Each shelf in our vacuum drying oven slides on two of these, one on each side wall. With two shelves that makes 4,800 a year.

Sizes count from the chamber's mouth inward and from its floor up. The chamber is 415 wide and 370 deep, of 3 mm stainless 304; its side walls are flat from 25 above the floor. The shelves' undersides lie at 65.5 and 195.5. A shelf is 340 deep and sits 18 to 358 from the mouth. Its runners are flat from 1.5 to 8.3 off the walls.

A shelf with its tray weighs 11.5 kg. Drawn out by 160, it rests almost wholly on the rails' front ends, 11.5 × 9.81 / 2 = 56 N on each.

In a vacuum there is no air to carry heat, so the samples warm by radiation and through the shelf's supports. Heaters sit outside the side walls, 111 to 191 and 271 to 351 from the mouth. The chamber reaches 250 °C and sees vapours.

The rail has two tasks, to carry and to conduct. A plain angle does both: one leg lies flat on the heated wall, the other is the ledge. It is as long as the shelf, 340 mm, so it crosses both heaters and touches the runner over its full length.

The leg on the wall is 22 mm high and hangs below the ledge. Nothing then stands beside the shelf, and the runners can come within 1.5 mm of the wall. They load the ledge close to its root, where 56 N bends it little. The ledge is 23 mm wide; a shelf that is pushed fully to one side needs only the first 10 mm.

I use 1.5 mm 304, laser-cut and bent once. It welds to the chamber, grows with it and withstands the vapours. It is welded on and then passivated with the chamber. Left and right are the same piece, because the angle has no holes or handed ends.

The model, in build123d:

```python
"""Shelf rail. The origin is on the chamber's wall, level with the ledge's top and midway along the rail; x runs along the wall, y up and z off the wall."""

from itertools import pairwise
from build123d import *

RAIL_W = 23
RAIL_H = 22
RAIL_T = 1.5
SHELF_D = 340


def folded(path, t, r=None):
    """Section of a sheet that lies to the left of the path, bent at each corner with the inside radius r."""
    r = r or t
    points = [Vector(p) for p in path]
    ways = [(b - a).normalized() for a, b in pairwise(points)]
    lefts = [Vector(-way.Y, way.X) for way in ways]
    others = [p + (a + b) * (t / (1 + a.dot(b))) for p, a, b in zip(points, lefts[:1] + lefts, lefts + lefts[-1:])]
    with BuildSketch() as section:
        Polygon(*points, *others[::-1], align=None)
        for p, q, a, b in zip(points[1:], others[1:], ways, ways[1:]):
            outer, inner = (p, q) if a.cross(b).Z > 0 else (q, p)
            fillet(section.vertices().sort_by_distance(inner)[0], r)
            fillet(section.vertices().sort_by_distance(outer)[0], r + t)
    return section.sketch


with BuildPart() as rail:
    with BuildSketch(Plane.YZ):
        add(folded([(-RAIL_H, 0), (0, 0), (0, RAIL_W)], RAIL_T))
    extrude(amount=SHELF_D / 2, both=True)

result = rail.part
```
